Three magnets in a row along x lift thick steel with 280 N; this piece backs them and hangs them on a rod. Set z = 0 at the magnets' top face, which spans x ±11, y -10 to 13.3 mm. The middle magnet is 5 mm wide and the poles lie either side. They are bonded on, and the bond should be loaded evenly. A plastic guide sleeve, 2 mm high here with a 0.9 mm wall, wraps the piece from z = 0 and must be held down with 0.2 mm of float. It needs 1.05 mm beside the cavity wall. The cavity is 24.2 mm wide and runs from y = -11.05 to 14.4, with front corners of 5.5 mm radius. The rod stands on x = 0, y = 0 and has a 9.95 mm pilot, 2 mm long, then an M8 x 1 stud reaching 12.2 mm down from a shim at z = 13. Magnetic switches behind the cavity (+y) must see little of the poles' field. Oily air; 1,500 a year.

Mild steel carries the flux from pole to pole. It is milled from flat bar, ground where the magnets are bonded and nickel plated against damp air.

A plate over the whole row would raise the stray field at the switches. So the body ends at y = 5 to 6 mm and leaves the poles' rear bare. That alone would put the bond's middle in front of the line of pull and load its rear edge, so a rib 8 mm wide runs back along the middle magnet to y = 12. About 320 mm² of bond then carries 280/320 = 0.9 MPa.

The lowest 2.2 mm is a narrower waist, 22.1 mm wide, for the sleeve; the 23.2 mm head above holds it down. The 13 mm height takes a 10 mm seat, 2.5 mm deep, that centres the rod, and M8 x 1 below it. The stud ends 0.8 mm short of the magnets.

CAD program (CadQuery, mm):

```python
"""Yoke. Steel backing of the magnets; the guide band lies round its waist, and its head takes the carrier."""

import cadquery as cq

M8_FINE = (8, 1, 7)
LEAD_IN = 0.3
WIDTH = 40.5
CAVITY_W = 24.2
CAVITY_R = 5.5
RELEASE_THREAD = 5
RUN_OUT_W = 3.2
RELEASE_DEPTH = RELEASE_THREAD + RUN_OUT_W
PORT_WALL = 1  # between the floor of the air port in the housing's front and the cavity
CAVITY_FRONT = WIDTH / 2 - RELEASE_DEPTH - PORT_WALL
GUIDE_PLAY = 0.1
YOKE_PLAY = 0.5
GUIDE_T = 0.9
GUIDE_FIT = 0.05
SHELF_H = 2
GUIDE_FLOAT = 0.2
YOKE_H, YOKE_CORNER_R = 13, 2
WAIST_REAR, YOKE_REAR = 5, 6  # the yoke leaves the poles' rear bare, which weakens their stray field at the switches
RIB_W, RIB_REAR, RIB_ROOT_R = 8, 12, 3.5  # a rib along the centre magnet brings the middle of the bond near the line of pull
WAIST_H = SHELF_H + GUIDE_FLOAT
WAIST_PLAY = GUIDE_PLAY + GUIDE_T + GUIDE_FIT
PILOT_BORE = 10
REGISTER_DEPTH = 2.5


def yoke_outline(play, rear):
    """Follows the cavity's front and sides with that play, and ends short of its rear in a rib."""
    side, front = CAVITY_W / 2 - play, play - CAVITY_FRONT
    points = [
        (-side, front),
        (side, front),
        (side, rear),
        (RIB_W / 2, rear),
        (RIB_W / 2, RIB_REAR),
        (-RIB_W / 2, RIB_REAR),
        (-RIB_W / 2, rear),
        (-side, rear),
        (-side, front),
    ]
    return (
        cq.Sketch()
        .polygon(points)
        .reset()
        .vertices("not(<X or >X or >Y)")
        .fillet(RIB_ROOT_R)
        .reset()
        .vertices("(<X or >X or >Y) exc <Y")
        .fillet(YOKE_CORNER_R)
        .reset()
        .vertices("<Y")
        .fillet(CAVITY_R - play)
        .reset()
    )


waist = cq.Workplane("XY").placeSketch(yoke_outline(WAIST_PLAY, WAIST_REAR)).extrude(WAIST_H)
head = (
    cq.Workplane("XY", origin=(0, 0, WAIST_H))
    .placeSketch(yoke_outline(YOKE_PLAY, YOKE_REAR))
    .extrude(YOKE_H - WAIST_H)
)

result = (
    waist.union(head)
    .faces(">Z")
    .workplane(origin=(0, 0, YOKE_H))
    .cboreHole(M8_FINE[0], PILOT_BORE, REGISTER_DEPTH)
    .faces(">Z")
    .edges()
    .chamfer(LEAD_IN)
)
```
